We need the left foot of a ball-shaped table robot weighing about 0.6 kg. Datum: on the table under the ball's centre, x to the robot's left, y backward, z up.

- Ball: radius 80, centre at z = 92. Its pocket for you has a ceiling at z = 26, an inner wall at x = 30.5, a front wall at y = -5 and a back at y = 16, and is open outward. Walls widen downward at 5°; the back slopes 27° from level.
- Two 2.9 x 9.5 screws come down through its 2.5 wall at x = 37.5, y = 1.5 and 11.5.
- Foot centre at (41.5, 7), toes 30° outward.
- Soft sole: elliptical groove 63.6 x 79.6 and 2 high, starting at z = 2; elliptical opening 58.6 x 74.6 above it.
- Steel weight: round-ended, 56 x 43 x 4, underside at z = 4.6, centred 3 toward the toes; holes 14 either side of the foot's centre, lengthwise, for two 2.9 x 9.5 screws from below.

The foot must not turn or pull off at 70 N. 3,000 a year.

The foot is a hollow ABS dome with 2 mm walls, injection moulded and open below, so it draws off its core without slides. Its top is dished to a radius of 80.2 mm, which leaves 0.2 mm to the ball.

A wedge rises from the dish into the pocket with 0.2 mm play at its sides. The wedge stops the foot from turning; the screws have to hold it up and keep it from tipping. A straight 70 N pull puts 35 N on each. Pulled down by its outermost edge, the foot pivots on the wedge's inner edge, 6.8 mm from the screws and 45 mm from the pull: 70 x 45 / 6.8 = 463 N, or about 230 N each. They bite 7 mm into 6 mm bosses, 4.7 mm of it with full thread. At 20 MPa in shear the ABS strips at about π x 2.9 x 4.7 x 20 = 860 N, so the threads hold.

A flange 2 mm thick fills the sole's groove. Above it the dome starts at 58.6 x 74.6 mm, flush with the sole's opening.

Two cross ribs, 14 mm either side of the centre, are cut out to nest the steel weight with 0.3 mm play. Each has a boss for one of its screws, so the weight can neither slide nor rattle.

The part in CadQuery (millimetres):

```python
"""Left foot, in its own frame: origin on the table under the foot's centre, toes to -y, z up. LEFT_FOOT places it from the brief's datum."""

import math
import cadquery as cq

BALL_R = 80
CENTRE_Z = 92  # above the table
LEAN = 30  # screen and seam, back from the vertical
WALL = 2.5
DRAFT = 1
RIB_DRAFT = 0.5
RIB = 1.1  # at its tip
FOOT_X, FOOT_Y, TOE_OUT = 41.5, 7, 30
SOLE_W = 68
SOLE_FLOOR = 2
FLANGE_W, FLANGE_L, FLANGE_T = 63.6, 79.6, 2
DOME = [(4, 58.6, 74.6), (12, 51.5, 68), (19, 43, 58), (26, 31, 42), (32, 15, 20)]  # height, width, length
FOOT_WALL, FOOT_GAP = 2, 0.2
FOOT_RIBS = (-14, 14)
SEAT_X, SEAT_FRONT, SEAT_BACK, SEAT_Z = 30.5, -5, 16, 26  # ceiling of the pocket that keys the left foot, from the table's origin
SEAT_DRAFT, SEAT_RAMP, SEAT_PLAY = 5, LEAN - 3, 0.2  # the ramp lets the ball's mould draw off backward and down
FOOT_SCREW_X, FOOT_SCREW_YS = 37.5, (1.5, 11.5)
BALLAST_W, BALLAST_L, BALLAST_T, BALLAST_Y, BALLAST_PLAY = 43, 56, 4, -3, 0.3  # a steel plate in each foot keeps the robot standing under a finger
BALLAST_Z = 4.6  # its underside leaves room for the screws' heads over the sole
SCREW_L = 9.5
PILOT_D = 2.3
BOSS_D = 6
LEFT_FOOT = cq.Location(cq.Vector(FOOT_X, FOOT_Y, 0), cq.Vector(0, 0, 1), TOE_OUT)


def slope(degrees):
    return math.tan(math.radians(degrees))


def peg(x, y, d, tip, root, draft=DRAFT):
    """A round boss or core pin along z: d across at its tip, growing by the draft toward its root."""
    way, long = math.copysign(1, root - tip), abs(root - tip)
    return cq.Solid.makeCone(d / 2, d / 2 + long * slope(draft), long, cq.Vector(x, y, tip), cq.Vector(0, 0, way))


def pilot(x, y, d, mouth, floor):
    """The cored hole in which a screw forms its thread."""
    return peg(x, y, d, mouth, floor, -RIB_DRAFT)


def rib(y, tip, root):
    """A drafted rib along z, right across the foot at y."""
    thin = RIB / 2
    thick = thin + abs(root - tip) * slope(RIB_DRAFT)
    return (
        cq.Workplane("YZ", origin=(-SOLE_W / 2, 0, 0))
        .polyline([(y + thin, tip), (y + thick, root), (y - thick, root), (y - thin, tip)])
        .close()
        .extrude(SOLE_W)
    )


def foot_seat(more=0.0, higher=0.0):
    """The wedge that keys the left foot in the ball, as it stands over the table, so much wider and higher"""
    def level(down):
        x0, y0 = (v - more - down * slope(SEAT_DRAFT) for v in (SEAT_X, SEAT_FRONT))
        y1 = SEAT_BACK + more + down / slope(SEAT_RAMP) + (more - higher) * (1 / math.sin(math.radians(SEAT_RAMP)) - 1)
        z = SEAT_Z + higher - down
        return cq.Wire.makePolygon([cq.Vector(x, y, z) for x, y in ((x0, y0), (BALL_R, y0), (BALL_R, y1), (x0, y1))], close=True)

    return cq.Solid.makeLoft([level(SEAT_Z / 2 + higher), level(0)], True)


def dome(wall=0.0):
    """The foot's dome, or with a wall its hollow, lofted through level ellipses."""
    rings = []
    for k, (z, *sizes) in enumerate(DOME):
        below, above = DOME[max(k - 1, 0)], DOME[min(k + 1, len(DOME) - 1)]
        halves = [size / 2 - wall * math.hypot(1, (below[i] - above[i]) / 2 / (above[0] - below[0])) for i, size in enumerate(sizes, 1)]
        rings.append(cq.Wire.makeEllipse(*halves, cq.Vector(0, 0, z), cq.Vector(0, 0, 1), cq.Vector(1, 0, 0)))
    return cq.Workplane(obj=cq.Solid.makeLoft(rings))


def ball_over_foot(wall=0.0):
    """The ball with its pocket, as the left foot sees it: what shapes the foot's top, or with a wall its inside."""
    ball = cq.Workplane("XZ", origin=(0, 0, CENTRE_Z)).sphere(BALL_R + FOOT_GAP + wall)
    return cq.Workplane(obj=ball.cut(foot_seat(-SEAT_PLAY - wall, -wall)).val().moved(LEFT_FOOT.inverse))


def foot_bosses():
    return [(LEFT_FOOT.inverse * cq.Location(cq.Vector(FOOT_SCREW_X, y, 0))).toTuple()[0][:2] for y in FOOT_SCREW_YS]


def foot_skin():
    """The left foot as a solid: flange, dome, the dish that meets the ball, and the spigot that rises from it."""
    flange = cq.Workplane("XY", origin=(0, 0, SOLE_FLOOR)).ellipse(FLANGE_W / 2, FLANGE_L / 2).extrude(FLANGE_T)
    skin = dome().union(flange).cut(ball_over_foot())
    for x, y in foot_bosses():
        skin = skin.cut(pilot(x, y, PILOT_D, SEAT_Z, SEAT_Z + WALL - SCREW_L - 1))
    return skin


def foot_room():
    """The left foot's hollow, round its bosses and the ribs in which the ballast nests"""
    seat = BALLAST_Z + BALLAST_T
    ribs = cq.Workplane("XY")
    for y in FOOT_RIBS:
        ribs = (
            ribs.union(rib(y, SOLE_FLOOR, DOME[-1][0]))
            .union(peg(0, y, BOSS_D, seat, DOME[-1][0], RIB_DRAFT))
            .cut(pilot(0, y, PILOT_D, seat, DOME[-1][0]))  # cored to the wall
        )
    spread = BALLAST_PLAY + seat * slope(5 * DRAFT)
    nest = (
        cq.Workplane("XY", origin=(0, BALLAST_Y, 0))
        .slot2D(BALLAST_L + 2 * spread, BALLAST_W + 2 * spread, 90)
        .extrude(seat, taper=5 * DRAFT)
    )
    ribs = ribs.cut(nest)

    room = dome(FOOT_WALL).faces("<Z").wires().toPending().extrude(-(FLANGE_T + 1))
    room = room.cut(ball_over_foot(FOOT_WALL))
    for x, y in foot_bosses():
        room = room.cut(peg(x, y, BOSS_D, SEAT_Z - SCREW_L, SEAT_Z))
    return room.cut(ribs)


result = foot_skin().cut(foot_room(), clean=False)
```
